This part forms both air chambers of a double diaphragm pump and joins them to valve and exhaust. Datum: rod axis X at mid-length, Y rearward, Z up, in mm.

- Diaphragm rims at X ±34.5, pressed to 1.3, with beads at radius 40.5 needing grooves 1.4 deep. V-bands grip 89 mm rims, 3.5 thick at the edge, with 25° flanks.
- Rod bearings 12.04 across and 7.5 long press in up to flanges at X ±20, with 12 × 3 seals behind.
- Pilot sleeve 11.9 across, along X at Y −16.5, held between X ±20. Its 1.5 O-rings sit on 9.6 roots, between ports 6 apart.
- Valve gasket at Y −26: supply at Z 0, chambers ±10, exhausts ±20, pilot signals ±30.
- Muffler at Y 32.
- Four 6.35 bolts along Y at X ±14.25, Z ±22.25.
- Nameplate on top, 41.5 along X, 52.5 along Y and 0.5 thick, centred at Y 4.25 with its underside at Z 35.3. Two 2.9 tapping screws hold it, at X 17.5, Y −18.75 and X −17.5, Y 27.25.

Damp air at 7 bar fills the chambers in turn. 8,000 a year.

One moulding in glass-filled PP can hold every seat and passage, and 8,000 a year pays for a mould with slides. It is hollow from the rear. The hollow leads the exhaust to the muffler and keeps the walls even, with chamber floors 3.0 to 3.6 thick.

The bearing and pilot bores are moulded small and turned to 12. Left as moulded, 0.6° of draft over 20 mm would change the radius by 0.21, which is 70% of the O-rings' 0.3 squeeze. Cones at the mouths and ramped reliefs 0.35 deep at the pilot's ports let the O-rings pass without meeting an edge.

Each rim is pushed outward with 0.7 × π × 40.5² = 3.6 kN. That bends the neck behind the V flange, so the cone runs into the flange with a 10 mm radius. The stress range there is an estimated 15 MPa and needs an endurance test.

Air channels are sunk 1.5 into the 3.5 front wall.

The model, in CadQuery:

```python
"""Centre housing."""

from math import asin, atan2, cos, hypot, radians, sin, sqrt, tan
import cadquery as cq

DIAPHRAGM_X = 34.5
DRAFT = 0.6
SLOPE = tan(radians(DRAFT))
RIM_R = 44.5
RIM_T = 3.5
NECK_R = 35.5
WEDGE = 25
NECK_BLEND = 10  # from the housing's cones into their V flanges
GRIP = 1.3
BEAD_R = 40.5
BEAD_H = 1.4
WAVE_OUT = 38
LIP_R = 6
ROD_HOLE = 8.4
CUP_D = 12
CUP_L = 3.3
GLAND_L = 7.5
BOLT_X, BOLT_Z, BOLT_HOLE, LOBE_R, WAIST, PEAK = 14.25, 22.25, 6.8, 7, 16.5, 35.5
FACE_Y, FRONT_Y, INSIDE_Y, REAR_Y, FLOOR_X, WALL = -26, -25.5, -22.5, 32, 20, 3.5
CUP_X = FLOOR_X - GLAND_L - CUP_L
CHANNEL = 3
DECK_W, DECK_FRONT, DECK_Z = 45, -23.5, 36.5
LABEL_W = 41.5
LABEL_L = 52.5
LABEL_Z = 35.3
LABEL_Y = (DECK_FRONT + REAR_Y) / 2
LABEL_HOLES = [(17.5, -23), (-17.5, 23)]
PORT_STEP = 10
SIGNAL_Z = 30
PILOT_Y = -16.5
PILOT_STEP = 6
PILOT_SEAT = 12
PILOT_PORT = 2
DOWN = (0, 0, -1)
TO_X, TO_LEFT, TO_FRONT, TO_REAR = (1, 0, 0), (-1, 0, 0), (0, -1, 0), (0, 1, 0)
BOLTS = [(x, z) for x in (-BOLT_X, BOLT_X) for z in (-BOLT_Z, BOLT_Z)]


def outline(points):
    """A face through (u, v) corners; a third number rounds that corner."""
    sketch = cq.Sketch().polygon([tuple(p[:2]) for p in [*points, points[0]]])
    for u, v, radius in (p for p in points if len(p) == 3):
        sketch = sketch.vertices(cq.selectors.NearestToPointSelector((u, v, 0))).fillet(radius).reset()
    return sketch


def turned(profile):
    """A (radius, x) profile revolved about X."""
    points = [(p[1], p[0], *p[2:]) for p in profile]
    return cq.Workplane("XY").placeSketch(outline(points)).revolve(360, (0, 0, 0), (1, 0, 0))


def half_turn(part):
    """The part turned about Y to the other side."""
    return part.rotate((0, 0, 0), (0, 1, 0), 180)


def mirrored(half):
    """A profile's upper half, with its image below."""
    return [(p[0], -p[1], *p[2:]) for p in reversed(half)] + half


def pin(at, way, d, length, draft=DRAFT):
    """A drafted core pin or boss standing on a point."""
    return cq.Solid.makeCone(d / 2, d / 2 - length * tan(radians(draft)), length, cq.Vector(*at), cq.Vector(*way))


def rim(way, neck=NECK_R):
    """The profile of a V flange, from its bead groove to its neck; way is 1 outboard of the diaphragm and -1 inboard."""
    face, back = GRIP / 2, GRIP / 2 + RIM_T
    points = [(BEAD_R - 1.6, face), (BEAD_R - 1.1, face + BEAD_H), (BEAD_R + 1.1, face + BEAD_H), (BEAD_R + 1.6, face),
              (RIM_R, face), (RIM_R, back), (neck, back + (RIM_R - neck) * tan(radians(WEDGE)))]
    return [(r, DIAPHRAGM_X + way * x) for r, x in points]


def stack_outline():
    """The six-cornered outline of the inlet cap, the valve body and their gaskets."""
    # the line from the peak that touches the lobe
    reach = hypot(BOLT_X, PEAK - BOLT_Z)
    angle = asin(LOBE_R / reach) - atan2(PEAK - BOLT_Z, BOLT_X)
    run = sqrt(reach**2 - LOBE_R**2)
    touch_x, touch_z = run * cos(angle), PEAK + run * sin(angle)
    # the fillet between the lobe and the waist
    fillet = 2
    dx = WAIST + fillet - BOLT_X
    dz = sqrt((LOBE_R + fillet) ** 2 - dx**2)
    share = LOBE_R / (LOBE_R + fillet)
    lobe_x, lobe_z = BOLT_X + share * dx, BOLT_Z - share * dz
    waist_z = BOLT_Z - dz

    wire = cq.Workplane("XZ", origin=(0, INSIDE_Y, 0)).moveTo(0, PEAK)
    for way in (1, -1):
        wire = (
            wire.lineTo(way * touch_x, way * touch_z)
            .threePointArc((way * (BOLT_X + LOBE_R), way * BOLT_Z), (way * lobe_x, way * lobe_z))
            .tangentArcPoint((way * WAIST, way * waist_z), relative=False)
            .lineTo(way * WAIST, -way * waist_z)
            .tangentArcPoint((way * lobe_x, -way * lobe_z), relative=False)
            .threePointArc((way * (BOLT_X + LOBE_R), -way * BOLT_Z), (way * touch_x, -way * touch_z))
            .lineTo(0, -way * PEAK)
        )
    return wire.close()


def rear_outline(inset=0):
    return (
        cq.Sketch()
        .rect(2 * (BOLT_X + LOBE_R - inset), 2 * (BOLT_Z + LOBE_R - inset))
        .vertices()
        .fillet(LOBE_R - inset)
        .reset()
    )


def channel(*points):
    """A bent air channel through the points, and its twin half a turn away."""
    path = cq.Wire.makePolygon([cq.Vector(*p) for p in points]).fillet(3)
    slot = path.offset2D(CHANNEL / 2)[0]
    return cq.Sketch().face(slot).face(slot, angle=180)


def air_channels():
    """Pilot signals to the ends of the main spool, and pilot exhausts to the main exhausts."""
    return [
        channel((-PILOT_STEP, 0), (-PILOT_STEP, SIGNAL_Z - PILOT_STEP), (0, SIGNAL_Z)),
        channel((2 * PILOT_STEP, 0), (2 * PILOT_STEP, 13), (5, 2 * PORT_STEP), (0, 2 * PORT_STEP)),
    ]


def air_room():
    """The right air chamber with the bores that its core forms."""
    face = DIAPHRAGM_X - GRIP / 2
    room = turned([(0, FLOOR_X), (24, FLOOR_X, 3), (WAVE_OUT - 2.5, face, LIP_R), (BEAD_R, face), (BEAD_R, DIAPHRAGM_X), (0, DIAPHRAGM_X)])
    room = room.union(pin((FLOOR_X, 0, 0), TO_LEFT, CUP_D - 0.25, FLOOR_X - CUP_X - 0.15))
    room = room.union(pin((FLOOR_X, 0, 0), TO_LEFT, ROD_HOLE + 0.3, FLOOR_X - CUP_X + 3.2))
    for z in (-5, 5):  # coring between the two seats
        room = room.union(pin((FLOOR_X, PILOT_Y / 2, z), TO_LEFT, 2.6, FLOOR_X - CUP_X))
    room = room.union(pin((FLOOR_X, PILOT_Y, 0), TO_LEFT, PILOT_SEAT - 0.3, FLOOR_X))
    room = room.union(pin((FLOOR_X, PILOT_Y, 0), TO_X, PILOT_HEAD + 0.7, 4, -3))
    return room.union(pin((FLOOR_X + 3, FACE_Y + 6.3, -PORT_STEP - 1.6), TO_LEFT, 6, FLOOR_X + 10, 1.5))


def deck_room():
    """The nameplate's recess with its notch, and the coring under it."""
    origin = (0, LABEL_Y, LABEL_Z)
    coring = cq.Sketch().rect(LABEL_W - 2.5, LABEL_L - 2.5).push(LABEL_HOLES).rect(6.4, 6.4, mode="s").reset()
    room = (
        cq.Workplane("XY", origin=origin)
        .rect(LABEL_W + 0.4, LABEL_L + 0.4)
        .extrude(DECK_Z - LABEL_Z)
        .moveTo(0, LABEL_L / 2)
        .rect(12.5, 3.2)
        .extrude(DECK_Z - LABEL_Z)
    )
    room = room.union(cq.Workplane("XY", origin=origin).placeSketch(coring).extrude(-7.2, taper=1))
    for x, y in LABEL_HOLES:
        room = room.union(pin((x, LABEL_Y + y, LABEL_Z), DOWN, 2.3, 7.2, 0.5))
    return room


def exhaust_room():
    """The housing's hollow, round the pilot's tube, the rod's bosses and the chamber passages."""
    wide, high, tube_r = FLOOR_X - WALL + 0.5, BOLT_Z + LOBE_R - WALL, PILOT_SEAT / 2 + 2.7
    side = mirrored([(wide, BOLT_Z - 6), (BOLT_X - 6, BOLT_Z - 6, 3), (BOLT_X - 6, high)])
    room = (
        cq.Workplane("XZ", origin=(0, REAR_Y, 0))
        .placeSketch(outline(side + [(-p[0], -p[1], *p[2:]) for p in side]))
        .extrude(REAR_Y - INSIDE_Y, taper=DRAFT)
    )
    bosses = [(way * (CUP_X + 3.5), 6, tube_r - 0.15, tube_r - 0.15, way) for way in (1, -1)]
    for x, half, end, r, lean in [(0, FLOOR_X, PILOT_Y + tube_r, tube_r, 0), *bosses]:
        boss = (
            cq.Workplane("YZ", origin=(x - half, 0, 0))
            .placeSketch(outline(mirrored([(end, r - 0.1, r - 0.6), (FACE_Y, r + 0.4)])))
            .extrude(2 * half)
            .rotate((x, 0, 0), (x, 0, 1), -lean)
        )
        room = room.cut(boss)
    for way in (1, -1):
        passage = cq.Workplane("XZ", origin=(-5 * way, INSIDE_Y, 11.5 * way)).rect(30, 12.6).extrude(-7.5, taper=2)
        room = room.cut(passage)
    return room


def housing_moulding():
    part = cq.Workplane("XZ").placeSketch(rear_outline(-0.35)).extrude(-REAR_Y, taper=DRAFT)
    part = part.union(cq.Workplane("XZ").placeSketch(rear_outline(-0.35)).extrude(-FRONT_Y, taper=DRAFT))
    part = part.union(stack_outline().extrude(INSIDE_Y - FACE_Y, taper=DRAFT))

    edge = [(DECK_W / 2 + DECK_FRONT * SLOPE, DECK_FRONT), (DECK_W / 2, 0), (DECK_W / 2 - REAR_Y * SLOPE, REAR_Y)]
    deck = (
        cq.Workplane("XY", origin=(0, 0, BOLT_Z + 3))
        .polyline(edge + [(-x, y) for x, y in reversed(edge)])
        .close()
        .extrude(DECK_Z - BOLT_Z - 3)
    )
    part = part.union(deck)

    neck, *lip = reversed(rim(-1, NECK_R - 0.5))
    flange = turned([(0, FLOOR_X - WALL), (23.5, FLOOR_X - WALL), (*neck, NECK_BLEND), *lip, (0, DIAPHRAGM_X - GRIP / 2)])
    part = part.union(flange).union(half_turn(flange))

    air = air_room()
    part = part.cut(exhaust_room()).cut(deck_room()).cut(air).cut(half_turn(air))

    # the four bolt holes along Y, narrowest on y = 0
    for x, z in BOLTS:
        part = part.cut(pin((x, 0, z), TO_FRONT, BOLT_HOLE, -FACE_Y, -DRAFT))
        part = part.cut(pin((x, 0, z), TO_REAR, BOLT_HOLE, REAR_Y, -DRAFT))

    for sketch in air_channels():
        part = part.cut(cq.Workplane("XZ", origin=(0, FACE_Y, 0)).placeSketch(sketch).extrude(-1.5, taper=DRAFT))
    # straight channels, chamber slots and exhaust slots
    for x, z, length, angle, depth in (
        (-12, 9.5, 9, 90, 1.5),
        (PILOT_STEP / 2, PORT_STEP, PILOT_STEP, 0, 8),
        (2.5, 2 * PORT_STEP, 5, 0, 4),
    ):
        slots = (
            cq.Workplane("XZ", origin=(0, FACE_Y, 0))
            .pushPoints([(x, z), (-x, -z)])
            .slot2D(length + CHANNEL, CHANNEL, angle)
            .extrude(-depth, taper=DRAFT)
        )
        part = part.cut(slots)
    for x in PILOT_PORTS:
        part = part.cut(pin((x, FACE_Y, 0), TO_REAR, PILOT_PORT, 5))
    return part


def relief(bore, depth, flat, reach):
    """The ramped groove at a port, over which a sleeve's O-rings pass without meeting an edge."""
    return [(bore / 2, -reach), (bore / 2 + depth, -flat), (bore / 2 + depth, flat), (bore / 2, reach)]


def lead_in(bore, depth, length):
    """The cone at a seat's mouth in the air chamber's floor."""
    return [(bore / 2, FLOOR_X - length), (bore / 2 + depth, FLOOR_X)]


PILOT_PORTS = [i * PILOT_STEP for i in range(-2, 3)]
PILOT_WALL = [(PILOT_SEAT / 2, -FLOOR_X), *[(r, port + z) for port in PILOT_PORTS for r, z in relief(PILOT_SEAT, 0.35, 1, 2)], *lead_in(PILOT_SEAT, 0.45, 1.5)]
GLAND_WALL = [(CUP_D / 2, CUP_X), *lead_in(CUP_D, 0.3, 0.8)]
PILOT_HEAD = 14.5

pilot_bore = half_turn(turned([(0, -FLOOR_X), *PILOT_WALL, (0, FLOOR_X)])).translate((0, PILOT_Y, 0))
gland_bore = turned([(0, CUP_X), *GLAND_WALL, (0, FLOOR_X)])

result = housing_moulding().cut(pilot_bore).cut(gland_bore).cut(half_turn(gland_bore))
```
